- Clamps the outer ring of a 22 mm thrust bearing in the end cap of a linear axis.
- Datum: the bearing's outer face. The floor of the motor recess is 8 mm above it, and this part may not stand above that floor.
- Cap's bore: M26 x 1, full thread from the recess floor down to 2.75 mm above the bearing; below that, only 25 mm is sure to be clear.
- Bearing: the outer ring may be touched from Ø18 outward; everything inside that turns or seals.
- Through the middle turns a Ø12 sleeve. On it, 7 mm above the bearing, sits a lock nut 15 mm over its corners, turning too.
- Thrust 400 N, either way.
- Fitted before the shaft is in place, with a hand key.
- 1,500 needed each year.

The thread stops short of the bearing, so the ring ends in a plain nose, 24.5 mm across and 2 mm long, that passes the run-out. The nose bears only outside 18.5 mm; a 0.5 mm relief inside keeps it off seal and inner ring. Inside the bearing's own chamfer it touches from 18.5 to 21.4 mm, which makes 4.4 MPa under 400 N.

At 7 mm long the ring stays 1 mm under the recess floor. Its face is then level with the lock nut's seat, so it is sunk 0.5 mm over a 20 mm circle to keep it off the socket that tightens the nut, about 18 mm across. The nut's own corners clear the ring's 16.4 mm mouth by 0.7 mm all round.

The shaft is absent during fitting, so a plain hexagon key can drive it. The 14 mm hexagon is broached and leaves 1 mm around the sleeve. A 16.4 mm mouth clears the hexagon's corners.

It is turned from free-cutting 11SMnPb30 bar and blackened.

CAD program (FreeCAD, mm):

```python
"""Bearing ring."""

import math

import FreeCAD as App
import Part
from FreeCAD import Vector

RING_THREAD = 26
RING_RECESS_D = 20
RING_RECESS = 0.5
RING_MOUTH_D = 16.4
RING_L, RING_NOSE, RING_CHAMFER, RING_KEY, RING_MOUTH = 7, 2, 0.75, 14, 2
RING_RELIEF_D = 18.5  # clears the inner ring


def turned(corners):
    """A round solid from its half section: corners are (diameter, place along the axis)."""
    points = [Vector(d / 2, 0, z) for d, z in corners]
    section = Part.Face(Part.makePolygon(points + points[:1]))
    return section.revolve(Vector(0, 0, 0), Vector(0, 0, 1), 360)


def ring_section(thread, length, bore):
    """Corners of a threaded ring from its nose, which bears on the bearing at z = 0, up to its face."""
    nose = thread - 2 * RING_CHAMFER
    return [(bore, 0), (nose, 0), (nose, RING_NOSE), (thread, RING_NOSE + RING_CHAMFER), (thread, length - RING_CHAMFER), (nose, length)]


ring = turned([*ring_section(RING_THREAD, RING_L, RING_RELIEF_D), (RING_RECESS_D, RING_L), (RING_RECESS_D, RING_L - RING_RECESS),
               (RING_MOUTH_D, RING_L - RING_RECESS), (RING_MOUTH_D, RING_L - RING_MOUTH), (0, RING_L - RING_MOUTH), (0, RING_RECESS), (RING_RELIEF_D, RING_RECESS)])

key_radius = RING_KEY / 2 / math.cos(math.radians(30))
key_points = [Vector(key_radius * math.cos(math.radians(60 * i)), key_radius * math.sin(math.radians(60 * i)), 0) for i in range(6)]
key = Part.Face(Part.makePolygon(key_points + key_points[:1])).extrude(Vector(0, 0, RING_L))

result = ring.cut(key).removeSplitter()
Part.show(result)
```
